An optical encoder's board has to be held over its code disc at the rear of a motor. Datum: the end shield's rear face, z rearward on the shaft's axis.

- Shield: bore 32; three M3 threads on radius 34 at 90°, 210° and 330°; a 2 mm dowel on the same radius at 270°.
- Shaft: 20 across up to z 2. A lip seal 20 × 26 × 4 must sit around it, within z −3.5 to 0.5.
- Code disc: 42 across, upper face at z 12.5, on a hub 18 thick that starts at z 2.5.
- Board: 60 across; its chip hangs 0.9 below it and should read at 1.8. Three M2.5 screws at 30°, 150° and 270° and two 2 mm dowels at 0° and 170° fix it, all on radius 26.5.

Everything fits under a cover 78 wide inside. Dust and grease must stay off the disc; the board's frame pad needs earth. 4,000 a year.

The board's height is 12.5 + 1.8 + 0.9 = 15.2, and that is the height of a closed cup. The board shuts its mouth and the lip seal its floor, so the disc runs in a clean room of its own.

It is turned from 6061-T6, which also earths the board. Pilot and seal seat are cut in one chucking, and the other holes are drilled and reamed from the pilot, so the chip lands over its track. The pilot is 31.98, with 0.02 of play in the shield.

The bore of 46 clears the disc by 2 all round. The wall is 7 thick, which gives the M2.5 threads and dowels at radius 26.5 metal on both sides. A 75 mm flange, 2.5 thick, takes the three M3 screws outside the wall. The seal's seat is 4 deep from the front, with 2 mm left behind it and a 22 mm opening for the shaft.

CAD program (CadQuery, mm):

```python
"""Encoder base. A metal cup, piloted and doweled on the rear shield: the lip seal shuts its floor and the board its mouth, so that the disc runs in a closed room."""

import math
import cadquery as cq

FINE_SLIP = 0.01
PITCH = {2.5: 0.45, 3: 0.5, 4: 0.7, 5: 0.8, 6: 1, 8: 1.25, 10: 1.5}
CLEAR = {3: 3.4, 4: 4.5, 5: 5.5, 6: 6.6}
DRILL_POINT = 140
REAR_BORE = 32
DUST_SEAL = (20, 26, 4)
BASE_D, BASE_BORE, BASE_H, BASE_FLOOR, BASE_FLANGE_D, BASE_PILOT, BASE_THROAT = 60, 46, 15.2, 2.5, 75, 3.5, 22
BASE_EAR_R = 34
BASE_EAR_ANGLE = 90
BASE_PIN_ANGLE = 270
POST_R, POST_ANGLE, POST_M, POST_THREAD, BOARD_PIN_ANGLES = 26.5, 30, 2.5, 7.5, (0, 170)
PIN_D = 2
PIN_HOLE = 2.05
PIN_DRILLED = 4.7


def polar(r, angle):
    return r * math.cos(math.radians(angle)), r * math.sin(math.radians(angle))


def lean(height, angle):
    return height * math.tan(math.radians(angle))


def turned(points):
    """A solid of revolution about Z from a closed outline through (r, z)."""
    return cq.Workplane("XZ").polyline(points).close().revolve(360, (0, 0, 0), (0, 1, 0))


def drilled_depth(size, thread):
    return thread + 2 * PITCH[size]


def tapped_hole(size, thread):
    """A blind tapped hole from z = 0 down, with the tap drill's run-out and point."""
    r, deep = (size - PITCH[size]) / 2, drilled_depth(size, thread)
    return turned([(0, 0), (size / 2, 0), (size / 2, -thread), (r, -thread), (r, -deep), (0, -deep - lean(r, 90 - DRILL_POINT / 2))])


def pin_hole():
    """A blind hole for a dowel, reamed H7, from z = 0 down."""
    r = PIN_D / 2
    return turned([(0, 0), (r, 0), (r, -PIN_DRILLED), (0, -PIN_DRILLED - lean(r, 90 - DRILL_POINT / 2))])


BASE_PILOT_R = (REAR_BORE - 2 * FINE_SLIP) / 2
BASE_FRONT = [(BASE_PILOT_R - 0.3, -BASE_PILOT), (BASE_PILOT_R, 0.5 - BASE_PILOT), (BASE_PILOT_R, 0), (BASE_FLANGE_D / 2, 0)]
BASE_SEAL_SEAT = [(DUST_SEAL[1] / 2 + 0.3, -BASE_PILOT), (DUST_SEAL[1] / 2, 0.7 - BASE_PILOT), (DUST_SEAL[1] / 2, DUST_SEAL[2] - BASE_PILOT), (BASE_THROAT / 2, DUST_SEAL[2] - BASE_PILOT)]
BASE_OUTSIDE = [(BASE_D / 2 - 0.3, BASE_H), (BASE_D / 2, BASE_H - 0.3), (BASE_D / 2, BASE_FLOOR), (BASE_FLANGE_D / 2, BASE_FLOOR)]
BASE_ROOM = [(BASE_BORE / 2 + 0.3, BASE_H), (BASE_BORE / 2, BASE_H - 0.3), (BASE_BORE / 2, BASE_FLOOR), (BASE_THROAT / 2, BASE_FLOOR)]

post_hole = tapped_hole(POST_M, POST_THREAD).val()
board_pin_hole = pin_hole().val()
mouth = cq.Workplane("XY", origin=(0, 0, BASE_H))
post_holes = mouth.polarArray(POST_R, POST_ANGLE, 360, 3).eachpoint(lambda loc: post_hole.moved(loc), True)
board_pin_holes = mouth.pushPoints([polar(POST_R, angle) for angle in BOARD_PIN_ANGLES]).eachpoint(lambda loc: board_pin_hole.moved(loc), True)

base = (
    turned([*BASE_FRONT, *BASE_OUTSIDE[::-1], *BASE_ROOM, *BASE_SEAL_SEAT[::-1]])
    .copyWorkplane(cq.Workplane("XY", origin=(0, 0, BASE_FLOOR)))
    .polarArray(BASE_EAR_R, BASE_EAR_ANGLE, 360, 3)
    .hole(CLEAR[3])
    .pushPoints([polar(BASE_EAR_R, BASE_PIN_ANGLE)])
    .hole(PIN_HOLE)
    .cut(post_holes)
    .cut(board_pin_holes)
)

result = base
```
